- Two of these carry one battery tray out beyond the edge of a drone's deck.
- Datum: body centre, x outward along the part, z = 0 on the deck's top face, sizes in mm.
- The deck is flat and ends at x = 185. It has M4 press nuts at x = 122 and 170, on the part's centre line.
- A hatch cover occupies the deck up to x = 108.
- The tray lies level at z = 10, from x = 189 to 319. Its countersunk M3 holes are at x = 210 and 298.
- A cross rail comes up from below to z = 0, with an M3 clearance hole at x = 288.
- Load: a 4.3 kg pack and tray, centred at x = 254, 7 to the side of one part and 47 from the other. In a hard landing the nearer part takes 110 N. The rail may give no support then.
- Spray, dew and dust.
- Needed: 800 a year.

Deck, tray and rail are all flat and parallel, so a plain bar does the job. It is 12 x 10 mm 6061-T6, sawn to 190 mm, drilled and anodised. There is no profile to mill.

I size it as a cantilever, as if the rail gave no help. The lever from the deck's edge to the pack's centre is 69 mm, so the moment is 110 x 0.069 = 7.6 N m. The solid section there has 12 x 10² / 6 = 200 mm³, which gives 38 MPa.

The bar starts at x = 114, 6 mm clear of the hatch cover, and ends at 304, just past the last tray screw. Two 4.5 mm holes pass the deck screws, whose heads stay clear of the tray. Three M3 threads go right through, so the tray is screwed from above and the rail from below with the same tap.

The model, in CadQuery:

```python
"""Tray bearer. x runs from the body's centre."""

import cadquery as cq

CLEAR = {3: 3.4, 4: 4.5, 5: 5.5, 6: 6.6}
PACK_X = 254
BEARER_W = 12
BEARER_H = 10
BEARER_FROM = 114
BEARER_TO = 304
BEARER_SCREWS = (122, 170)
TRAY_SCREW_X = 44
RAIL_X = 288

bearer = cq.Workplane("XY", origin=(BEARER_FROM, 0, 0)).box(
    BEARER_TO - BEARER_FROM, BEARER_W, BEARER_H, centered=(False, True, False)
)
for d, places in ((CLEAR[4], BEARER_SCREWS), (3, (PACK_X - TRAY_SCREW_X, RAIL_X, PACK_X + TRAY_SCREW_X))):
    bearer = (
        bearer.faces(">Z")
        .workplane(origin=(0, 0, 0))
        .pushPoints([(x, 0) for x in places])
        .hole(d)
    )

result = bearer
```
